The tank of a spray drone is rotomoulded in HDPE, which cannot give a clean thread. This part adds the neck for its screw cap. Heights are from the top of the tank's spigot.

- The spigot is 106 mm outside and 21 mm high, with a 92 mm opening. The joint must be permanent and tight.
- The cap's thread suits a right-hand trapezoidal one with 5 mm pitch, 117 mm over the crest and 113 mm at the root. The closed cap's rim stands at +3 mm.
- Its sponge gasket, 103 to 114 mm across, lies at +14.6 mm before it is squeezed and should give 1 to 2 mm.
- A filter basket with a 96 mm rim rests on the spigot and lifts out through the neck.
- A rubber tether, 1.5 mm thick with a 4.1 mm hole, must snap on at the front, below the cap.
- 1,500 a year; crop chemicals.

Only like plastic welds to the tank, so this is HDPE too, moulded and then spin-welded over the spigot.

The ring slips over the spigot with 0.65 mm on the radius at its foot, closing to 0.45 mm just under the weld. An inner ledge, 97.2 mm across, lands on the spigot's top and leaves room for the basket's rim to lift out. The neck ends at +16 mm, which squeezes the gasket by 1.4 mm.

A bore that closes only to the spigot's 106 mm just touches it, and leaves the weld nothing to melt. So the top 5 mm of the bore below the ledge narrow to 105.2 mm, which gives 0.35 to 0.4 mm to melt on the radius. A short cone under these 5 mm centres the ring on the spigot. The melt runs down into the gap, for which a close slip fit of 0.06 mm is too tight, and the ledge stops the ring at its height.

A rotomoulded spigot strays by about 1 mm across, more than this weld allows. The tank's designer is therefore asked to mould it 108 mm across and 22 mm high, with a wall of 4 mm, and to have it turned to 106 mm and faced to 21 mm before welding. That leaves 3 mm of wall.

Just over one turn of thread is enough for a cap that only presses a sponge, and it opens quickly. Two mould jaws form the thread from outside, so nothing unscrews; they also form a 32 × 6 mm slot on each side. Slides from both ends make the bore.

At the front is a 4 mm stud with a 5.6 mm head, over which the tether's hole snaps. The mould is filled through this stud, so the gate mark stays off the thread and the sealing edge.

The part in FreeCAD (millimetres):

```python
"""Filler collar. The slotted ring under the cap: it is spin-welded over the tank's spigot, carries the cap's thread, and has a stud for the tether. z = 0 lies 2 mm below the spigot's top, and the front is -y."""

import math
import FreeCAD as App
import Part
from FreeCAD import Vector

NOSE_TOP = -19
NECK_D = 106  # the spigot, turned to size before welding
SPIGOT_TOP = 2
WELD_LENGTH, WELD_MELT = 5, 0.4  # the top of the bore is so much tighter than the spigot, on the radius, and melts onto it
NECK_TOP = 18
NECK_ROOT, NECK_CREST, NECK_PITCH, NECK_FIRST = 113, 117, 5, 8  # one turn of a coarse trapezoidal thread; NECK_FIRST is its height on +x
NECK_LAND = 1.8
NECK_FLANK = 15
CAP_D = 123
TETHER_T = 1.5
TETHER_STUD_Z = -1.5
EY = Vector(0, 1, 0)
EZ = Vector(0, 0, 1)


def tan(angle):
    return math.tan(math.radians(angle))


def outline(points):
    """A closed polygon through (radius, z) points on the XZ plane."""
    corners = [Vector(x, 0, z) for x, z in points]
    return Part.makePolygon(corners + corners[:1])


def spin(points):
    """Revolves (radius, z) points about z."""
    return Part.Face(outline(points)).revolve(Vector(0, 0, 0), EZ, 360)


def neck_thread(crest, land, height, start, angle):
    """A stretch of the filler's right-handed thread from one angle on: its crest's radius and width, and its height on +x."""
    foot = NECK_ROOT / 2 - 0.3
    half = land / 2 + (crest - foot) * tan(NECK_FLANK)
    section = outline([(foot, -half), (crest, -land / 2), (crest, land / 2), (foot, half)])
    helix = Part.makeHelix(NECK_PITCH, NECK_PITCH * angle / 360, foot)
    thread = Part.Wire(helix.Edges).makePipeShell([section], True, True)
    thread.rotate(Vector(0, 0, 0), EZ, start)
    thread.translate(Vector(0, 0, height + NECK_PITCH * start / 360))
    return thread


TETHER_FOOT = -NECK_ROOT / 2

r, root = NECK_D / 2, NECK_ROOT / 2

# Below the weld a cone centres the ring, and a gap takes the melt
part = spin([(r + 0.65, NOSE_TOP), (r + 4.4, NOSE_TOP), (r + 4.3, NOSE_TOP + 3), (root, NOSE_TOP + 3.5),
             (root, NECK_TOP - 0.4), (root - 0.4, NECK_TOP), (r - 0.2, NECK_TOP), (r - 0.5, SPIGOT_TOP + 2.5), (r - 4.25, SPIGOT_TOP + 2.2), (r - 4.4, SPIGOT_TOP),
             (r - WELD_MELT, SPIGOT_TOP), (r - WELD_MELT + 0.05, SPIGOT_TOP - WELD_LENGTH), (r + 0.45, SPIGOT_TOP - WELD_LENGTH - 1)])
for start in (-30, 100, 230):
    part = part.fuse(neck_thread(NECK_CREST / 2, NECK_LAND, NECK_FIRST, start, 130))
part = part.fuse(Part.makeCylinder(4 / 2, TETHER_T + 1, Vector(0, TETHER_FOOT + 0.5, TETHER_STUD_Z), -EY))
part = part.fuse(Part.makeCone(5.6 / 2, 5.6 / 2 - 1.6 * tan(30), 1.6, Vector(0, TETHER_FOOT - TETHER_T, TETHER_STUD_Z), -EY))

# A slot of 32 x 6 through both sides
y, z, end = 32 / 2 - 3, -10, 32 / 2
slot = Part.Wire([
    Part.LineSegment(Vector(-CAP_D, -y, z - 3), Vector(-CAP_D, y, z - 3)).toShape(),
    Part.Arc(Vector(-CAP_D, y, z - 3), Vector(-CAP_D, end, z), Vector(-CAP_D, y, z + 3)).toShape(),
    Part.LineSegment(Vector(-CAP_D, y, z + 3), Vector(-CAP_D, -y, z + 3)).toShape(),
    Part.Arc(Vector(-CAP_D, -y, z + 3), Vector(-CAP_D, -end, z), Vector(-CAP_D, -y, z - 3)).toShape(),
])
part = part.cut(Part.Face(slot).extrude(Vector(2 * CAP_D, 0, 0)))

result = part
Part.show(result)
```
